Above the knee of a leg brace, a short stretch of bare metal side bar faces the wearer's thigh. Please cover it.

The bar is 20 mm wide. Measured from its lower end, a joint housing covers the first 38 mm and a thigh band begins at 76 mm. Between 39 and 75 mm the bar steps 7 mm away from the leg: it bends by 16 degrees, runs straight for 13 mm and bends back, both bends with a 40 mm inside radius. Next to the band, whose padding stands 7 mm inside the bar's leg-side face, the cover must stay behind that padding. It sees skin, sweat and light rubbing only. Four a year.

Only comfort is asked here, so this is a strip of soft foam, cut flat and glued to the bar's leg side. Foam this thin follows the 40 mm bends by itself and needs no forming.

At 2 mm thick it ends 5 mm behind the band's padding, which keeps taking the leg's pressure there. It is as wide as the bar, 20 mm.

It starts 38.5 mm from the bar's end and stops at 75.5, so it has 0.5 mm of room at the housing and at the band and doesn't ruck up against either. Along the step that makes a strip about 38 mm long.

CAD program (CadQuery, mm):

```python
"""Inner knee lining. X runs up the bar from the lining's lower end, 38.5 mm above the bar's; Z points away from the leg, from the lining's leg-side face at that end."""

from math import cos, radians, sin
import cadquery as cq

KNEE_HALF = 56
SLIP = 0.1
BAR_W = 20
BAR_T = 5
BAR_BEND = 40
SEAT_FLOOR = 5
LOCK_SEAT_LENGTH = 38
UPPER_END = 9
BAND_W = 38
LINING_T = 2
THIGH_CUFF_Z = 104
THIGH_CUFF_HALF = 72
BACK_T = 3.5
WASHER_T = 0.5
UPPER_Z = BACK_T + WASHER_T + SLIP / 2


def polar(r, angle, centre=(0, 0)):
    return centre[0] + r * cos(radians(angle)), centre[1] + r * sin(radians(angle))


def stations(moves, thick):
    """(x, z, heading) of the underside after each move."""
    x, z, heading = 0, 0, 0
    found = [(x, z, heading)]
    for move in moves:
        if isinstance(move, tuple):
            angle, r = move
            r = r + thick if angle > 0 else -r
            x, z = polar(r, heading + angle - 90, polar(r, heading + 90, (x, z)))
            heading += angle
        else:
            x, z = polar(move, heading, (x, z))
        found.append((x, z, heading))
    return found


LOCK_BAR_Y = KNEE_HALF + UPPER_Z + SEAT_FLOOR
LOCK_CRANK = 48
CRANK_ANGLE = 16
LINING_GAP = 0.5
ABOVE_LOCK = LOCK_SEAT_LENGTH + LINING_GAP, THIGH_CUFF_Z - BAND_W / 2 - UPPER_END - LINING_GAP

# The bar's crank, between its two straight stretches
crank_start = LOCK_CRANK - UPPER_END
offset = THIGH_CUFF_HALF - LOCK_BAR_Y
r = BAR_BEND + BAR_T / 2
slant = (offset - 2 * r * (1 - cos(radians(CRANK_ANGLE)))) / sin(radians(CRANK_ANGLE))
crank_end = crank_start + 2 * r * sin(radians(CRANK_ANGLE)) + slant * cos(radians(CRANK_ANGLE))

# The lining follows the bar's leg-side face; bends are (angle, inside radius)
moves = [
    crank_start - ABOVE_LOCK[0],
    (CRANK_ANGLE, BAR_BEND + BAR_T),
    slant,
    (-CRANK_ANGLE, BAR_BEND - LINING_T),
    ABOVE_LOCK[1] - crank_end,
]
marks = stations(moves, LINING_T)
lower, upper = [[polar(lift, heading + 90, (x, z)) for x, z, heading in marks] for lift in (0, LINING_T)]

result = (
    cq.Workplane("XZ")
    .moveTo(*lower[0])
    .lineTo(*lower[1])
    .tangentArcPoint(lower[2], relative=False)
    .lineTo(*lower[3])
    .tangentArcPoint(lower[4], relative=False)
    .lineTo(*lower[5])
    .lineTo(*upper[5])
    .lineTo(*upper[4])
    .tangentArcPoint(upper[3], relative=False)
    .lineTo(*upper[2])
    .tangentArcPoint(upper[1], relative=False)
    .lineTo(*upper[0])
    .close()
    .extrude(BAR_W / 2, both=True)
)
```
